Suspension arms and buffers, up to 50 mm wide and with end faces of at least 42 mm diameter round the pin, 44 mm on the buffers, sit on fixed 30 mm pins and must not slide off when the robot skids sideways, which pushes outward with up to 1.3 kN. Each pin is 50 mm long from its shoulder, 0.2 mm more than a swinging arm measures over its bush flanges, and has an M10 thread 20 mm deep; the nearest pins stand 74 mm apart. The same retainer also holds a 40 mm drive shaft, which has an M10 thread too and ends 1 mm inside a sleeve of 55 mm outside diameter, so one robot takes 24 and a year's build 1,440, all exposed to mud or grease.

One plain disc can do all these jobs if it overlaps what sits on each pin and still fits between neighbours. At 48 mm diameter it covers a 44 mm buffer by 2 mm all round, laps 4 mm onto the drive sleeve, and leaves 26 mm between the closest pair.

It is 9 mm thick. The countersink for a flat M10 head takes 5.75 mm of that and leaves a straight hole below, so no screw head stands out to catch stones. The disc bears on the pin's end, so a swinging arm behind it keeps its 0.2 mm of play and stays free to turn. A push of 1.3 kN puts only about 22 MPa on the screw's 58 mm².

With 1,440 a year and no features off the axis, it is turned from 6061-T6 bar and parted off complete. Anodising keeps it from corroding in the mud.

The model, in build123d:

```python
"""Pivot cap."""

import math
from build123d import *

CLEAR = {3: 3.4, 4: 4.5, 5: 5.5, 6: 6.6, 8: 9, 10: 11, 12: 13.5, 16: 18}  # ISO 273 medium
PIVOT_CAP_D = 48
PIVOT_CAP_T = 9
X, Y, Z = Vector(1, 0, 0), Vector(0, 1, 0), Vector(0, 0, 1)
DRILLED = []  # the drilled holes of a piece


def at(x=0, y=0, z=0, axis=Z, across=None):
    """A place whose own z lies along axis, and whose own x along across."""
    return Location(Plane((x, y, z), across or (Y if abs(Vector(axis).X) > 0.9 else X), axis))


def outline(points, plane=Plane.XY):
    """A sketch through the corners (u, v); (u, v, r) is rounded by r, and (u, v, -c) is chamfered by c."""
    if sum(a[0] * b[1] - a[1] * b[0] for a, b in zip(points, [*points[1:], points[0]])) < 0:
        points = points[::-1]
    spots, runs = [Vector(*p[:2]) for p in points], []
    for k, (p, corner) in enumerate(zip(points, spots)):
        back, on = (spots[k - 1] - corner).normalized(), (spots[(k + 1) % len(spots)] - corner).normalized()
        size, half_angle = (p[2] if len(p) > 2 else 0), math.radians(back.get_angle(on)) / 2
        cut = size / math.tan(half_angle) if size > 0 else -size
        middle = [corner + (back + on).normalized() * size * (1 / math.sin(half_angle) - 1)] if size > 0 else []
        runs.append([corner + back * cut, *middle, corner + on * cut])
    edges = []
    for run, following in zip(runs, [*runs[1:], runs[0]]):
        edges += [Edge.make_three_point_arc(*run)] if len(run) == 3 else [Edge.make_line(*run)] if (run[0] - run[1]).length > 1e-6 else []
        edges += [Edge.make_line(run[-1], following[0])] if (run[-1] - following[0]).length > 1e-6 else []
    return plane * Face(Wire(edges))


def half(points):
    """The half section (radius, z) of a round piece."""
    return outline(points, Plane.XZ)


def drill(places, d, depth, blind=False, sink=0, tap=0):
    """Holes down from places. blind: with a drill's point of 118 degrees; sink: a 90 degree countersink of that diameter; tap: a thread of that pitch."""
    core, deep = d - tap, depth + 3 * tap
    mouth = [(sink / 2, 1), (sink / 2, 0), (d / 2, (d - sink) / 2)] if sink else [(d / 2, 1)]
    floor = [(d / 2, -depth), *([(core / 2, -depth), (core / 2, -deep)] if tap else []), (0, -deep - 0.3 * core)] if blind else [(d / 2, -depth - 1), (0, -depth - 1)]
    tool = Solid.revolve(half([(0, 1), *mouth, *floor]), 360, Axis.Z)
    add([place * tool for place in places], mode=Mode.SUBTRACT)
    DRILLED.extend(dict(place=place, d=d, depth=depth, blind=blind, sink=sink, tap=tap) for place in places)


def clear(places, d, depth, sunk=False):
    """Clearance holes for screws of size d; sunk: for ISO 10642 heads."""
    drill(places, CLEAR[d], depth, sink=round(2.24 * d + 0.1, 1) * sunk)


with BuildPart() as cap:
    revolve(half([(0, 0), (PIVOT_CAP_D / 2, 0, -0.5), (PIVOT_CAP_D / 2, PIVOT_CAP_T, -2), (0, PIVOT_CAP_T)]), Axis.Z)
    clear([at(z=PIVOT_CAP_T)], 10, PIVOT_CAP_T, sunk=True)

result = cap.part
```
